- Drives the hollow input shaft of the reducer that rolls a robot's forearm. Cables pass through the middle.
- Shaft: 40 mm outside, 29 mm bore, six M3 threads 7 mm deep on 34.5 mm in its rear face. Distances are from that face, forward positive.
- The cables lie in a plastic tube, 28 mm outside, that runs through the shaft and ends at -11. It turns only with the forearm.
- Belt: HTD 5M, 9 mm wide, centred at +1.5, from a 20-tooth motor pulley. The ratio is 1.6 to 1.
- A fixed wall stands at +11. The pulley is fitted from the rear, through an 83 mm opening.
- The belt is already in place by then, hanging slack round the shaft's end.
- The motor's pulley has a rim on the forward side only.
- Peak 3.2 N·m, 1,830 rpm.
- 400 a year.

A ratio of 1.6 to a 20-tooth pulley means 32 teeth, 49.8 mm across. The belt's middle lies almost at the end of the shaft, so the pulley is a cup: its toothed ring reaches 7 mm forward over the shaft, and a 5 mm web lies behind the end face. The 40 mm socket centres it. Under the grooves 2.7 mm of metal remains.

Six M3 screws through the web carry the torque. At 3.2 N·m on 17 mm radius that is about 31 N each, easily held by friction. The web's bore is 29 mm, like the shaft's, so the cable way keeps its width and the tube is cleared by 0.5 mm all round.

The only rim is at the rear. The pulley can then enter the slack belt teeth first, and the motor pulley's forward rim guides the belt on the other side. The toothed ring is 11 mm wide for the 9 mm belt.

Aluminium keeps the fast shaft's inertia low. The blank is turned, and the grooves are milled.

CAD program (CadQuery, mm):

```python
"""Roll pulley. z runs forward, and the shaft's rear face lies at z = 22."""

import math
import cadquery as cq

LEAD = 0.5  # lead-in chamfer
CLEAR = {3: 3.4, 4: 4.5, 5: 5.5, 6: 6.6, 8: 9, 10: 11}
ROLL_SHAFT_R = 20
ROLL_BORE_R = 14.5
ROLL_SHAFT_BACK = -21
ROLL_SHAFT_PCD = 34.5
BELT_PITCH = 5
PITCH_LINE = 0.57
GROOVE_R, GROOVE_DEEP, GROOVE_FLARE, GROOVE_TIP_R = 1.6, 2.2, 6, 0.5  # the pulley's groove
ROLL_TEETH = 32
PULLEY_TEETH = (18, 29)
PULLEY_RIM = 1
PLATE_T = 5
BULKHEAD_FRONT = 102
TRAY_BACK = 64


def polar(r, angle):
    return r * math.cos(math.radians(angle)), r * math.sin(math.radians(angle))


def pulley_r(teeth):
    return round(teeth * BELT_PITCH / (2 * math.pi) - PITCH_LINE, 2)


def groove_side(teeth):
    """Half of the groove on +x: bottom, both ends of the flank, middle of the tip's arc, and start of the land."""
    r, flank, across = pulley_r(teeth), cq.Vector(*polar(1, GROOVE_FLARE)), cq.Vector(*polar(1, 90 + GROOVE_FLARE))
    centre = cq.Vector(r - GROOVE_DEEP + GROOVE_R, 0)
    beside = centre.dot(across) + GROOVE_R + GROOVE_TIP_R
    tip = across * beside + flank * math.sqrt((r - GROOVE_TIP_R) ** 2 - beside ** 2)
    out = tip.normalized()
    return (
        centre - cq.Vector(GROOVE_R, 0),
        centre + across * GROOVE_R,
        tip - across * GROOVE_TIP_R,
        tip + (out - across).normalized() * GROOVE_TIP_R,
        out * r,
    )


def toothed(teeth, z0, z1):
    """HTD 5M: a round bottom, flared flanks and rounded tips."""
    bottom, *side = groove_side(teeth)

    def place(p, k, way=1):
        return polar(math.hypot(p.x, p.y), way * math.degrees(math.atan2(p.y, p.x)) + 360 * k / teeth)

    profile = cq.Workplane("XY", origin=(0, 0, z0)).moveTo(*place(side[-1], 0, -1))
    for k in range(teeth):
        left, right = ([place(p, k, way) for p in side] for way in (1, -1))
        profile = (
            profile
            .threePointArc(right[2], right[1])
            .lineTo(*right[0])
            .threePointArc(place(bottom, k), left[0])
            .lineTo(*left[1])
            .threePointArc(left[2], left[3])
            .threePointArc(polar(pulley_r(teeth), 360 * (k + 0.5) / teeth), place(side[-1], k + 1, -1))
        )
    return profile.close().extrude(z1 - z0)


RIM_OVER = 2.5
ROLL_PULLEY_WEB = BULKHEAD_FRONT + ROLL_SHAFT_BACK - (TRAY_BACK - PLATE_T)

back, end = PULLEY_TEETH[0] - PULLEY_RIM, PULLEY_TEETH[1]

rim = cq.Workplane("XY", origin=(0, 0, back)).circle(pulley_r(ROLL_TEETH) + RIM_OVER).extrude(PULLEY_RIM)

# bore and shaft seat, as (radius, z)
bore = (
    cq.Workplane("XZ")
    .polyline([
        (0, back),
        (ROLL_BORE_R, back),
        (ROLL_BORE_R, ROLL_PULLEY_WEB),
        (ROLL_SHAFT_R, ROLL_PULLEY_WEB),
        (ROLL_SHAFT_R, end - LEAD),
        (ROLL_SHAFT_R + LEAD, end),
        (0, end),
    ])
    .close()
    .revolve(360, (0, 0, 0), (0, 1, 0))
)

# screws
screws = (
    cq.Workplane("XY", origin=(0, 0, back))
    .polarArray(ROLL_SHAFT_PCD / 2, 0, 360, 6)
    .circle(CLEAR[3] / 2)
    .extrude(ROLL_PULLEY_WEB - back)
)

pulley = toothed(ROLL_TEETH, *PULLEY_TEETH).union(rim).cut(bore).cut(screws)

result = pulley
```
